Four lift motors sit sunk in the booms of a drone, each on a mount between two thin upright plates whose inner faces are at x=±42.5 mm. Take the motor's axis as the datum, z=0 at its base, and +y toward its speed controller.

The motor's base is 62 mm across and is held from below by four M4 screws on a 36 mm circle, at 45°. Its leads turn down at y=-46, within 10 mm of the middle.

M4 screws come through the side plates at y=-50, 50 and 66, z=-3.5. The controller, 44×80 mm and warm in hover, stands on z=0 centred at y=106, with M3 screws at (15,60) and (-15,153). A plug socket hangs below on M3 screws at x=±17, y=23. Its leads rise into the controller's underside at y=86, within 10 mm of the middle.

Peak thrust is 210 N upward and peak torque 8.5 N m. Cooling air must get past from above to below. 160 a year.

The side screws set the thickness. An M4 thread in the edge of a 7 mm plate keeps 1.5 mm of metal above and below, and thinner plate would leave too little. That makes the mount stiff by itself. Past the side windows 54 mm of width remains, and the thrust bends it there at only about 5 MPa. It bends most at the motor's axis, where the side windows and the 20 mm centre hole leave 23 mm: 105 N × 37 mm on 188 mm³ is about 21 MPa, even with no help from the motor's base. 6061-T6 yields at about 275 MPa.

So I remove metal where I can. Two 16 × 80 mm windows flank the motor, and two of 24 × 32 mm lie ahead of and behind it. They let the air down, and the one at y=-39 also passes the leads.

A tongue 44 mm wide reaches to y=160 under the controller and draws off some of its heat. It is cut out to two rails, with solid metal left at both ends for the screws. The socket's leads come up through this cut-out.

It is 6061 plate, milled in outline, with the six edge threads drilled in a jig. Two threads a side straddle the motor, so its torque ends in the side plates.

The part in CadQuery (millimetres):

```python
"""Motor mount. Lies between the webs with its top on z = 0; its tongue, toward +y, carries and cools the controller."""

import cadquery as cq

CLEAR = {2.2: 2.5, 2.9: 3.2, 3: 3.4, 4: 4.5, 5: 5.5, 6: 6.6}  # clearance holes
PITCH = {3: 0.5, 4: 0.7, 5: 0.8, 6: 1, 8: 1.25, 20: 1}
MOUNT_HOLE = (11, 8.5)
WEB_X = 42.5
MOUNT = (2 * WEB_X, 120, 7)
MOUNT_SCREW_Y = 50
MOUNT_TIE_Y = 66
TONGUE = (44, 160)
MOTOR_PCD = 36
MOTOR_SOCKET_SCREW = (17, 23)
ESC_Y = 106
ESC_SCREWS = ((15, 60), (-15, 153))


def blind_thread(body, points, d, depths):
    """A drilled and tapped hole at each of the points on the current workplane."""
    return (
        body.pushPoints(points)
        .hole(d, depths[1])
        .pushPoints(points)
        .hole(d - PITCH[d], depths[0])
    )


MOTOR_SOCKET_SCREWS = [(side * MOTOR_SOCKET_SCREW[0], MOTOR_SOCKET_SCREW[1]) for side in (1, -1)]

wide, long, thick = MOUNT
plate_end = MOUNT_TIE_Y + 8
tongue = cq.Workplane("XY").center(0, TONGUE[1] / 2).rect(*TONGUE).extrude(-thick)
windows = (
    cq.Workplane("XY")
    .rarray(59, 1, 2, 1)
    .rect(16, 80)
    .pushPoints([(0, -39), (0, 39)])
    .rect(24, 32)
    .pushPoints([(0, ESC_Y)])
    .rect(32, 80)
    .extrude(-thick)
    .edges("|Z")
    .fillet(5)
)
mount = (
    cq.Workplane("XY")
    .center(0, (plate_end - long / 2) / 2)
    .rect(wide, long / 2 + plate_end)
    .extrude(-thick)
    .union(tongue)
    .edges("|Z")
    .fillet(5)
    .cut(windows)
)
mount = (
    mount.faces(">Z")
    .workplane(origin=(0, 0, 0))
    .hole(20, thick)
    .polarArray(MOTOR_PCD / 2, 45, 360, 4)
    .hole(CLEAR[4], thick)
    .pushPoints([*ESC_SCREWS, *MOTOR_SOCKET_SCREWS])
    .hole(3, thick)
)
for side in (1, -1):
    edge = cq.Plane(origin=(side * wide / 2, 0, -thick / 2), xDir=(0, 1, 0), normal=(side, 0, 0))
    mount = blind_thread(
        mount.copyWorkplane(cq.Workplane(edge)),
        [(y, 0) for y in (-MOUNT_SCREW_Y, MOUNT_SCREW_Y, MOUNT_TIE_Y)],
        4,
        MOUNT_HOLE,
    )

result = mount
```
